Pupils stack three plates by hand before the clamping nuts go on. Small pins must hold that stack together meanwhile.

- Heights are from the lowest plate's underside: lowest plate 0 to 1.4 mm, middle plate 5.4 to 6.8, top plate 6.8 to 8.0.
- The lowest plate's hole is a hexagon 2.53 mm across flats. Its upper mouth widens at 45° to 3.2 mm.
- The holes in the other two are hexagons 1.93 mm across flats, entered from below.
- The plates have only 5 mm of material round each upper hole.
- Push fit by thumb, with no tool or glue.
- Other parts set the plates' distance and carry the clamping force; the pin must not fight them.
- 2,400 a year.

Three press fits on one axis, with a gap between the plates, call for a spacer pin with a peg at each end. The foot peg is 2.6 mm across and the upper peg 2.0, each 0.07 more than its hexagon, so six narrow lines grip and a thumb can still push it home. Between them is a 5 mm body, as wide as the material round the holes. Its shoulder stops under the middle plate at 5.4 mm.

Below, the body narrows to the foot peg in a 45° cone. The cone stays 0.15 mm above the lowest hole's bevel, so tightening the nuts cannot wedge the pin in the plate.

Above the top plate the peg tapers to 1 mm over 2.4 mm and finds the holes by itself.

It is a PLA print, upright on the foot peg in 0.1 mm layers; the cone needs no support. The layers lie across the thin peg, so a sideways knock can snap it.

CAD program (CadQuery, mm):

```python
"""Plate pin."""

import cadquery as cq

TOP_T, MIDDLE_T, BOTTOM_T, PLATE_GAP = 1.2, 1.4, 1.4, 4
LOBE_D = 5
LEAD_IN = 0.3  # bevel at the mouth of the plate's hole; the pin's tip is rounded by as much
FOOT_H = 12.6
BOTTOM_Z = FOOT_H
MIDDLE_Z = BOTTOM_Z + BOTTOM_T + PLATE_GAP
TOP_Z = MIDDLE_Z + MIDDLE_T
DECK_Z = TOP_Z + TOP_T
PIN_D, PIN_TIP_D, PIN_TIP_L = 2, 1, 2.4
PIN_FOOT_D, PIN_FLARE_PLAY = 2.6, 0.15  # the flare stays clear of the hole's mouth, so that the clamping nuts cannot wedge it in

flare, shoulder, neck = BOTTOM_T - LEAD_IN + PIN_FLARE_PLAY, MIDDLE_Z - BOTTOM_Z, DECK_Z - BOTTOM_Z
pin = (
    cq.Workplane("XZ")
    .polyline([
        (0, 0), (PIN_FOOT_D / 2, 0), (PIN_FOOT_D / 2, flare), (LOBE_D / 2, flare + (LOBE_D - PIN_FOOT_D) / 2), (LOBE_D / 2, shoulder), (PIN_D / 2, shoulder),
        (PIN_D / 2, neck), (PIN_TIP_D / 2, neck + PIN_TIP_L), (0, neck + PIN_TIP_L),
    ])
    .close()
    .revolve(360, (0, 0), (0, 1))
    .faces(">Z").edges().fillet(LEAD_IN)
)

result = pin
```
